A small walking robot's left ankle needs one front plate a year, to carry the roll servo between two upright cheeks. From the roll axis (x outward, y up), the cheeks' front edges lie at x 23 to 31 and −27.5 to −21.5, with M3 threads at x 27 and −24.5, y 14 and 21; the servo's case is 20 mm high and runs from x −10 to 31, with its lugs level with those edges and lug holes for M3 at x −13.5 and 34.5, y ±5. The foot's upright swings 8.5 mm ahead of that level, the end of the shin sweeps a 20.3 mm radius between the cheeks, round an axis 32 mm above the roll axis and 14.5 behind the level, and the servo can stall at 2.0 N m.

The servo's torque has to reach both cheeks, so the plate spans them: 6 mm acetal, milled, 67.5 mm wide. It leaves 2.5 mm to the foot's upright. At stall the two pairs of cheek screws, 51.5 mm apart, take 2.0 / 0.0515 = 39 N a side if this plate works alone.

The gear cover passes through a 41.4 × 20.4 window. The lugs are screwed from behind into threads right through the plate.

Between the cheeks the top edge stops at y 13. There it is 23.9 mm from the ankle's pitch axis and clears the shin by 3.6. Carried up to the ears' height of 25 it would be only 16 mm away, and the shin would strike it. So only two ears rise to the cheek screws, with 2 mm radii at their roots.

Above and below the window run bars of 2.8 mm. The inner ear, 6 mm wide, keeps only 1.4 mm on each side of its 3.2 mm screw holes. Two small blind holes in the outer end carry no load, but they come within 1.3 mm of the lug threads there, the thinnest wall.

CAD program (build123d, mm):

```python
"""Left ankle front."""

import math
from collections import namedtuple
from build123d import *

X = Vector(1, 0, 0)
Z = Vector(0, 0, 1)
PLATE = 6
LEAD_IN = 0.3
SEAT_PLAY = 0.2  # all round a servo case
CLEAR = {2: 2.2, 2.5: 2.7, 3: 3.2}
Servo = namedtuple("Servo", "name length width nose depth lug_t lug_reach hole_pitch hole_across screw inset rated stall speed amps")
STANDARD = Servo("Servo", 41, 20, 10, 30, 2.5, 7, 48, 10, 3, 2.5, 0.7, 2.0, 375, 2.5)
CASE_R = 1.5
HORN_T = 2
HORN_FACE = 16.5
HORN_UNDER = HORN_FACE - HORN_T
DRIVEN = HORN_UNDER - PLATE  # the inner face of a driven plate
SPAN = STANDARD.depth - 1  # between the two plates of a block: the case sits 1 deep in the second
BASE_OUT = -SPAN - PLATE  # that plate's outer face
IDLER = BASE_OUT - 1  # the inner face of the plate that carries the bearing
SIDE_HALF = 13
ANKLE_DROP, ANKLE_CHEEK_T, ANKLE_SCREWS, ANKLE_EAR, ANKLE_END, ANKLE_BEVEL = 32, 8, (11, 18), 7, 40, 5
END_HOLE, END_HOLES = (1.6, 3), (-3, 3)


def middle(servo):
    return servo.length / 2 - servo.nose


def grid(x, dx, dy):
    return [(x + i * dx / 2, j * dy / 2) for i in (-1, 1) for j in (-1, 1)]


def lug_holes(servo):
    return grid(middle(servo), servo.hole_pitch, servo.hole_across)


CHEEK_OUT, CHEEK_IN = SPAN / 2 + DRIVEN, SPAN / 2 + IDLER  # the ankle cheeks' inner faces, from the leg's middle
ANKLE_HOLES = [(x, ANKLE_DROP - y) for x in (CHEEK_OUT + ANKLE_CHEEK_T / 2, CHEEK_IN - PLATE / 2) for y in ANKLE_SCREWS]


def slab(corners, z0, z1, radii=None):
    """A plate with straight edges; radii gives each corner's radius."""
    with BuildSketch(Plane.XY.offset(z0)) as outline:
        Polygon(*corners, align=None)
        for corner, r in zip(corners, radii or ()):
            if r:
                fillet(outline.vertices().sort_by_distance(corner)[0], r)
    extrude(outline.sketch, amount=z1 - z0, dir=Z)


def bore(points, d, z0, z1, on=Plane.XY, lead=0):
    """Round holes from their mouth at z0 to z1."""
    way = on.z_dir * math.copysign(1, z1 - z0)
    with BuildSketch(on.offset(z0)) as holes:
        with Locations(*points):
            Circle(d / 2)
    extrude(holes.sketch, amount=abs(z1 - z0), dir=way, mode=Mode.SUBTRACT)
    if lead:
        with Locations(*[Plane(on.from_local_coords((x, y, z0)), z_dir=way) for x, y in points]):
            Cone(d / 2 + lead, d / 2, lead, align=(Align.CENTER, Align.CENTER, Align.MIN), mode=Mode.SUBTRACT)


def recess(points, w, h, r, z0, z1, on=Plane.XY, lead=0):
    """Windows or pockets with round corners, from their mouth at z0 to z1."""
    way = math.copysign(1, z1 - z0)
    mouth = Plane(on.offset(z0).origin, on.x_dir, on.z_dir * way)
    for grow, depth, taper in [(0, abs(z1 - z0), 0)] + [(lead, lead, 45)] * bool(lead):
        with BuildSketch(mouth) as shape:
            with Locations(*[(x, y * way) for x, y in points]):
                RectangleRounded(w + 2 * grow, h + 2 * grow, r + grow)
        extrude(shape.sketch, amount=depth, taper=taper, mode=Mode.SUBTRACT)


def case_seat(servo, z0, z1, on):
    recess([(middle(servo), 0)], servo.length + 2 * SEAT_PLAY, servo.width + 2 * SEAT_PLAY, CASE_R + SEAT_PLAY, z0, z1, on, LEAD_IN)


def servo_window(on=Plane.XY, thick=PLATE):
    """The gear cover passes through, and the lugs are screwed on from behind, into threads right through the plate."""
    case_seat(STANDARD, 0, thick, on)
    bore(lug_holes(STANDARD), STANDARD.screw, 0, thick, on)


def ankle_cross(z):
    """x is outward, y up; an ear on each side lies on a cheek."""
    inner, ear, top, bevel = CHEEK_IN - PLATE, ANKLE_DROP - ANKLE_EAR, SIDE_HALF, ANKLE_BEVEL
    outer = CHEEK_OUT + ANKLE_CHEEK_T
    corners = [(inner + bevel, -top), (ANKLE_END - bevel, -top), (ANKLE_END, bevel - top), (ANKLE_END, top - bevel), (outer, top + bevel), (outer, ear),
               (CHEEK_OUT, ear), (CHEEK_OUT, top), (CHEEK_IN, top), (CHEEK_IN, ear), (inner, ear), (inner, bevel - top)]
    slab(corners, z, z + PLATE, [0, 0, 0, 0, 4, 0, 0, 2, 2])
    bore(ANKLE_HOLES, CLEAR[3], z, z + PLATE)
    with Locations(*[Plane((ANKLE_END, y, z + PLATE / 2), z_dir=X) for y in END_HOLES]):
        Hole(END_HOLE[0] / 2, END_HOLE[1])


with BuildPart() as part:
    ankle_cross(0)
    servo_window()

result = part.part
```
